This piece joins one arm of a drone to two plates of its inner frame. Up to 80 N of lift acts at x = 825.

Measure x outward from the craft's axis and y up from the arm's axis.
- Arm end: a 6.1 mm slot, with a 0.5 chamfer on each side of its mouth, takes the piece on edge. It stops on a bulkhead at x = 269.5, where two M3 screws enter at y = ±19.75. A connector with its wires, ±8 high, reaches back to x = 265.
- Upper plate: 2.5 thick, underside at y = −12, outer edge at x = 147.9, M3 screws at x = 120 and 136.
- Lower plate: 2 thick, top at y = −67, with a slot 6.2 wide from x = 106.5 to 118.5, and an M3 screw from below at x = 130.
- An electronic module hangs on one side by two M3 screws at x = 114 and 150, y = −44.

The housing's inside is at y = −38.8 where x = 215, and ±26.9 from x = 265. The socket may arrive 3° out of true. 480 a year, dry inside the housing, mass matters.

Lift at the rotor makes 80 × 0.677 = 54 N m at the upper plate's edge. The plates are 57 mm apart, so each takes about 950 N. I let the shape carry this instead of the screws. A shoulder at x = 148 pushes on the upper plate, and a tenon pulls on the end of the lower plate's slot. The tenon bears on 6 × 1.8 mm, or 88 MPa, which is easy for 7075-T6.

The rib is milled from plate. Both sides are faced to 6.0, because this thickness sets the arm upright in its slot. A chamfer of 0.8 at the nose, with the slot's own 0.5, catches a socket that sits askew: 3° shifts the nose's edge by 24 × sin 3° = 1.26 mm, and the chamfers and the slot's play take 1.35.

Five windows turn the web into a truss and save mass. The nose is forked, open for ±15.5 back to x = 256, so that the connector and its wires pass. Each prong has 10 mm of M3 thread in its end. The threads in the edges are drilled and tapped in a jig.

The model, in build123d:

```python
"""Rib. It lies flat: x along the arm, y up."""

import math
from build123d import *

CLEAR = {2.5: 2.9, 3: 3.4, 4: 4.5}  # clearance holes
SHELL_WALL = 2
BELLY = -71
FLOOR = BELLY + SHELL_WALL
SHEET, DECK_T, RIB_T = 2, 2.5, 6
DECK_Z = -12
DECK_R = 148
DECK_TOP = DECK_Z + DECK_T
RIB_FROM, RIB_END, RIB_FOOT, RIB_NOSE, RIB_PRONG = 110.5, 269.5, FLOOR + SHEET, 24, 8.5
TENON_END = 118.5
TENON_H = 1.8
RELIEF = 2.2
RIB = [(RIB_FROM, RIB_FOOT - TENON_H, -0.5), (TENON_END, RIB_FOOT - TENON_H), (TENON_END, RIB_FOOT + RELIEF, 2.1), (TENON_END + 2 * RELIEF, RIB_FOOT + RELIEF, 2.1),
       (TENON_END + 2 * RELIEF, RIB_FOOT), (151, RIB_FOOT, 12), (242, -RIB_NOSE, 30), (RIB_END, -RIB_NOSE, -0.5), (RIB_END, RIB_PRONG - RIB_NOSE),
       (256, RIB_PRONG - RIB_NOSE, 3), (256, RIB_NOSE - RIB_PRONG, 3), (RIB_END, RIB_NOSE - RIB_PRONG), (RIB_END, RIB_NOSE, -0.5), (214, RIB_NOSE, 20), (DECK_R, DECK_TOP),
       (DECK_R, DECK_Z - RELIEF, 2.1), (DECK_R - 2 * RELIEF, DECK_Z - RELIEF, 2.1), (DECK_R - 2 * RELIEF, DECK_Z), (RIB_FROM, DECK_Z, 2)]
RIB_WINDOWS = [[(117.5, -57.5), (146.5, -61.5), (146.5, -17.5), (117.5, -17.5)], [(153.5, -60), (194, -41), (153.5, -15.5)], [(153, -12.5), (197.5, -40.5), (213.5, 18.5)],
               [(200, -38.5), (242, -18.5), (215.5, 17.5)], [(217, 19.5), (243.5, -18), (253.5, -18), (253.5, 19.5)]]
RIB_WINDOW_R = 2.5
RIB_LEAD = 0.8
TOP_SCREWS, FOOT_SCREW, NOSE_SCREW, NOSE_THREAD = (120, 136), 130, RIB_NOSE - RIB_PRONG / 2, 10
UNIT_X = 132
UNIT_Z = -44
UNIT_SCREWS = 18
DOWN = (Align.CENTER, Align.CENTER, Align.MAX)
CUT = Mode.SUBTRACT


def blended(corners, closed=True):
    """Each corner as its points: one if sharp, two for a chamfer, three for an arc."""
    runs = []
    for k, corner in enumerate(corners):
        here = Vector(*corner[:2])
        if len(corner) == 2 or not closed and k in (0, len(corners) - 1):
            runs.append((here,))
            continue
        back, on = ((Vector(*corners[j % len(corners)][:2]) - here).normalized() for j in (k - 1, k + 1))
        half, size = math.acos(back.dot(on)) / 2, corner[2]
        if size < 0:
            runs.append((here - back * size, here - on * size))
        else:
            leg = size / math.tan(half)
            runs.append((here + back * leg, here + (back + on).normalized() * (size / math.sin(half) - size), here + on * leg))
    return runs


def outline(corners, plane=Plane.XY):
    runs = blended(corners)
    with BuildSketch(plane) as sketch:
        with BuildLine():
            for run, following in zip(runs, runs[1:] + runs[:1]):
                if len(run) > 1:
                    (Line if len(run) == 2 else ThreePointArc)(*run)
                if (run[-1] - following[0]).length > 1e-6:
                    Line(run[-1], following[0])
        make_face()
    return sketch.sketch


RIB_THREADS = [*[(Pos(x, DECK_Z, RIB_T / 2) * Rot(-90, 0, 0), 7) for x in TOP_SCREWS], (Pos(FOOT_SCREW, RIB_FOOT, RIB_T / 2) * Rot(90, 0, 0), 9.5),
               *[(Pos(RIB_END, s * NOSE_SCREW, RIB_T / 2) * Rot(0, 90, 0), NOSE_THREAD) for s in (1, -1)]]

with BuildPart() as rib:
    extrude(outline(RIB), RIB_T, dir=(0, 0, 1))
    extrude(outline([(0, 0), (RIB_END, 0, -RIB_LEAD), (RIB_END, RIB_T, -RIB_LEAD), (0, RIB_T)], Plane.XZ), RIB_END, both=True, mode=Mode.INTERSECT)
    for window in RIB_WINDOWS:
        extrude(outline([(*corner, RIB_WINDOW_R) for corner in window]), RIB_T, both=True, mode=CUT)
    with Locations((UNIT_X - UNIT_SCREWS, UNIT_Z), (UNIT_X + UNIT_SCREWS, UNIT_Z)):
        Hole(CLEAR[3] / 2)
    for place, depth in RIB_THREADS:
        with Locations(place):
            Cylinder(1.5, depth, align=DOWN, mode=CUT)
            Cylinder(1.25, depth + 2.5, align=DOWN, mode=CUT)

result = rib.part
```
